The encoders of a robot keep their count from a small cell pack, mounted with its circuit board on the outside of the robot's cast base. Both need a cover against knocks and fingers; it need not be sealed. Measured from a centre point on the upright wall, x sideways and y up:

- Board: 66 wide, 46 high, centred at y 28. Its leads stand up to 32 mm off the wall.
- Cell pack: 71 mm wide over its ears, 30 high, centred at y -36.
- The lead to the encoders leaves the board through a 12 mm hole in the wall, at x 0, y -8.
- M5 threads, 11 mm deep, at x -10, y 68 and y -68.
- The wall is flat from x -41 to 60 and up to y 83. The base's foot lies at y -78. The cover may stand 55 mm off the wall.
- Cells are changed in service, with few tools.
- Dry, dusty hall; 300 a year.

A box open toward the wall, with a foot at top and bottom, covers everything and needs two screws. At 300 a year a press tool would not pay, so it is laser-cut from one sheet and folded. Mild steel 1.5 mm thick takes knocks and is powder-coated.

Outside, the box is 80 mm wide, 116 high and 40 deep. Inside, 77 mm clears the 71 mm ears, and 38.5 mm of depth clears the leads. The feet reach 76 mm from the centre, 2 mm short of the base's foot.

The flaps end 3 mm short of each corner so that they can be folded without meeting. This leaves small gaps, which are allowed here. The side walls end 1 mm off the cast wall, so only the feet bear on it. The screw holes are 6.5 mm, wide enough to take up errors in the folds.

CAD program (build123d, mm):

```python
"""Battery cover."""

import math
from types import SimpleNamespace as Sizes
from build123d import *

X = Vector(1, 0, 0)
Z = Vector(0, 0, 1)
O = Vector(0, 0, 0)
CUT = Mode.SUBTRACT
DRILL_POINT = 118


def facing(at, out, x_dir=None):
    """The plane of a face at a point, with its normal out of the metal."""
    return Plane(at, x_dir=x_dir or (X if abs(out.X) < 1e-6 else Z.cross(out)), z_dir=out)


def spots(at, out, points):
    return [facing(at, out).from_local_coords(p) for p in points]


def sunk(at, out, d, depth):
    """A counterbore, spot face or clearance bore."""
    return Sizes(kind="sunk", at=at, out=out, d=d, depth=depth, lead=0)


BATTERY_COVER = (80, 116, 40)
COVER_T = 1.5
BATTERY_SCREWS = [(-10, b) for b in (-68, 68)]


def outline(points, plane=Plane.XY):
    """A sketch through corners (a, b) or (a, b, radius)."""
    corners, runs = [Vector(p[0], p[1]) for p in points], []
    for k, here in enumerate(corners):
        r = points[k][2] if len(points[k]) > 2 else 0
        back, on = (corners[k - 1] - here).normalized(), (corners[(k + 1) % len(corners)] - here).normalized()
        half = math.radians(back.get_angle(on)) / 2
        runs.append([here + back * r / math.tan(half), here + (back + on).normalized() * (r / math.sin(half) - r), here + on * r / math.tan(half)] if r else [here])
    edges = []
    for run, following in zip(runs, runs[1:] + runs[:1]):
        edges += [Edge.make_three_point_arc(*run)] if len(run) > 1 else []
        edges.append(Edge.make_line(run[-1], following[0]))
    return plane.location * Face(Wire(edges))


def block(sketch, way, length, edge=0, taper=0, mode=Mode.ADD):
    """Extrudes a sketch, and rounds the edges of both ends; of a drafted block, those of the far end."""
    solid = extrude(sketch, length, dir=way, taper=taper, mode=Mode.PRIVATE).solid()
    if edge:
        ends = solid.faces().filter_by(Plane(O, z_dir=way)).sort_by(Axis(O, way))
        solid = solid.fillet(edge, [e for face in ends[bool(taper):] for e in face.edges()])
    add(solid, mode=mode)


def machine(cuts):
    """Takes holes, counterbores and seats out of the piece being built."""
    for cut in cuts:
        r = cut.d / 2
        if cut.kind in ("seat", "sunk"):
            wall = [(r + cut.lead, 0), (r, -cut.lead)] if cut.lead else [(r, 0)]
            wall += [(r, -cut.depth), (0, -cut.depth)]
        else:
            core = r if cut.kind == "drill" else cut.core / 2
            wall = [(r, 0), (r, -cut.full), (core, -cut.full)] if cut.kind == "tap" else [(r, 0)] + [(r, -cut.depth)] * (cut.kind == "ream")
            wall += [(core, -cut.depth), (0, -cut.depth - core / math.tan(math.radians(DRILL_POINT / 2)))]
        tool = Solid.revolve(outline([(0, 0), *wall], Plane.XZ), 360, Axis.Z)
        add([facing(at, cut.out).location * tool for at in cut.at], mode=CUT)


def pierce(at, out, d, t):
    """Plain holes through a sheet."""
    machine([sunk(at, out, d, t)])


def folded(points, t, plane, width):
    """A bent sheet that lies to the left of a line of corners, with an inside radius of one thickness, extruded along the plane's normal."""
    line = [Vector(*p) for p in points]
    ways = [(b - a).normalized() for a, b in zip(line, line[1:])]
    face, back = [], []
    for here, before, after in zip(line, ways[:1] + ways, ways + ways[-1:]):
        left = Z.cross(before + after) * (t / (1 + before.dot(after)))
        bend = before.cross(after).Z
        radii = (0, 0) if abs(bend) < 1e-6 else (2 * t, t) if bend > 0 else (t, 2 * t)
        face.append((here.X, here.Y, radii[0]))
        back.append((here.X + left.X, here.Y + left.Y, radii[1]))
    block(outline(face + back[::-1], plane), plane.z_dir, width)


(w, h, deep), t, foot = (BATTERY_COVER[0] / 2, BATTERY_COVER[1] / 2, BATTERY_COVER[2]), COVER_T, BATTERY_SCREWS[-1][1] + 8
with BuildPart() as cover:
    folded([(-foot, 0), (t - h, 0), (t - h, deep - t), (h - t, deep - t), (h - t, 0), (foot, 0)], t, Plane.YZ.offset(2 * t - w), 2 * w - 4 * t)
    folded([(t - w, 1), (t - w, deep - t), (w - t, deep - t), (w - t, 1)], t, Plane.XZ.offset(2 * t - h), 2 * h - 4 * t)
    pierce(spots(Z * t, Z, BATTERY_SCREWS), Z, 6.5, t)

result = cover.part
```
